To cool a condenser, this part must draw 0.85 m³/s of air, at up to about 55 °C, through a bell mouth of 472 mm bore with a running gap of 4 to 8 mm, turning at 1,400 rpm on 2.7 N m. It is carried by an aluminium core 22 mm long, a hexagon of 22 mm across flats whose ends are round, 20 mm in diameter, for 3 mm; from the core's motor-side face, the 116 mm motor body begins 34 mm behind, and the outer face of a slotted guard lies 135.5 mm in front, from which every blade must stay 80 mm away for finger safety. The air comes from the motor's side and leaves through this guard; seen from there, the fan turns anticlockwise. Yearly need: 2,000.

Twisted blades in this number call for injection moulding. Glass-filled polypropylene keeps them stiff in warm air, and the shot closes round the core.

Four blades reach 460 mm, 6 mm short of the bell mouth. Each spans 60°, so none hides another along the axis and the tool needs no slides. Blade speed grows from 9.5 m/s at the hub to 33.7 at the tip, so the pitch falls from about 33° to 19°. Axial thickness falls from 7 to 2.6 mm, because weight far out pulls hardest on the root, which has a 2.5 mm fillet. The root stress, an estimated 8 MPa, is still to be tested.

The front edges stand 54.3 mm ahead of the core's rear face, 81 mm from the guard.

The 130 mm hub covers little more than the motor does. Eight ribs tie its 60 mm deep rim to the boss, and four 6 mm holes in its web let air pass the motor.

The model, in CadQuery:

```python
"""Propeller. Four tapering blades on a ribbed hub, whose rim is drafted away from both their faces; holes in its web let air pass the motor."""

from math import cos, hypot, radians, sin
import cadquery as cq

FAN_D = 460
HUB_D = 130
HUB_L = 22
BLADES = 4
BLADE_ROOT = 2.5
HUB_WEB = 3.5
HUB_RIM = 60
HUB_HEX = 22
HUB_END = (20, 3)
HUB_BOSS = 30
HUB_RIBS = 8
HUB_VENT = 6
HUB_VENT_R = 42
BLADE = [(62, 0, 30, 22, 7), (105, 2, 30, 29, 5.4), (150, 5, 30, 35, 4.2), (190, 9, 30, 39, 3.3), (FAN_D / 2 + 1, 14, 30, 42, 2.6)]  # radius, sweep, half angle, half rise, thickness


def polar(radius, angle, z=0):
    return cq.Vector(radius * cos(radians(angle)), radius * sin(radians(angle)), z)


def row(count, pitch):
    return [(k - (count - 1) / 2) * pitch for k in range(count)]


def outline(points):
    return cq.Sketch().polygon([*points, points[0]])


def turned(profile):
    """A profile (radius, height) revolved about Z, with its seam between two blades."""
    return cq.Workplane("XZ").placeSketch(profile).revolve().rotate((0, 0, 0), (0, 0, 1), 180 / BLADES)


def per_blade(body):
    """A copy of the body for each blade."""
    return body.newObject([body.val().rotate(cq.Vector(0, 0, 0), cq.Vector(0, 0, 1), 360 * k / BLADES) for k in range(BLADES)])


def hub_blank():
    """A hexagon with both ends turned round: the flats drive the plastic, the shoulders hold it endwise."""
    d, long = HUB_END
    corners = [polar(HUB_HEX / 2 / cos(radians(30)), 60 * k) for k in range(6)]
    ends = cq.Workplane("XY").circle(d / 2).extrude(HUB_L)
    return cq.Workplane("XY", origin=(0, 0, long)).polyline(corners).close().extrude(HUB_L - 2 * long).union(ends)


def blade_face(side=-1, chord=1):
    """A swept, cambered face of a blade; side -1 looks toward the motor."""
    return cq.Face.makeSplineApprox([[polar(radius, sweep + half * s, (HUB_L + side * thick) / 2 - rise * (s + 0.2 * (1 - s * s))) for s in row(5, chord / 2)]
                                     for radius, sweep, half, rise, thick in BLADE])


def raised(face, height):
    return cq.Workplane(obj=cq.Solid.extrudeLinear(face, cq.Vector(0, 0, height)))


# At 1400 rpm the root bears 8 MPa and the tip grows 0.4; a blade's first mode is 64 Hz
r, boss, web = HUB_D / 2, HUB_BOSS / 2, HUB_L - HUB_WEB
low, high = (HUB_L - HUB_RIM) / 2, (HUB_L + HUB_RIM) / 2

blade = (
    raised(blade_face(), HUB_L)
    .intersect(turned(outline([(r - 2, -FAN_D), (FAN_D / 2, -FAN_D), (FAN_D / 2, FAN_D), (r - 2, FAN_D)])))
    .cut(raised(blade_face(1, 1.1), HUB_L))
)

relief = (
    raised(blade_face(), -HUB_RIM)
    .translate((0, 0, -1.5 * BLADE_ROOT))
    .cut(turned(outline([(0, low), (r - 1.3, low), (r - 0.7, high), (0, high)])))
)

# The corners where the web meets the boss and the rim are rounded
hub = (
    outline([(0, 0), (boss - 0.3, 0), (boss, web), (r - 4, web), (r - 3.6, low), (r, low), (r - 0.6, high), (r - 3.6, high), (r - 3.9, HUB_L), (0, HUB_L)])
    .vertices(cq.selectors.BoxSelector((boss - 1, web - 1, -1), (r - 3, HUB_L + 1, 1)))
    .fillet(1)
    .reset()
)

ribs = (
    cq.Workplane("XY", origin=(0, 0, HUB_L - 3))
    .polarArray((r + boss) / 2 - 2, 180 / HUB_RIBS, 360, HUB_RIBS)
    .rect(r - boss - 2, 2.2)
    .extrude(4 - (HUB_L - 3), taper=0.6)
)

vents = (
    cq.Workplane("XY", origin=(0, 0, web))
    .polarArray(HUB_VENT_R, 0, 360, BLADES)
    .circle(HUB_VENT / 2)
    .extrude(HUB_WEB)
)

result = (
    turned(hub)
    .union(per_blade(blade))
    # the long edges where the blades meet the rim
    .edges()
    .filter(lambda e: e.Length() > r and r / 2 < hypot(e.Center().x, e.Center().y) < r)
    .fillet(BLADE_ROOT)
    .cut(per_blade(relief))
    .union(ribs)
    .cut(hub_blank())
    .cut(vents)
)
```
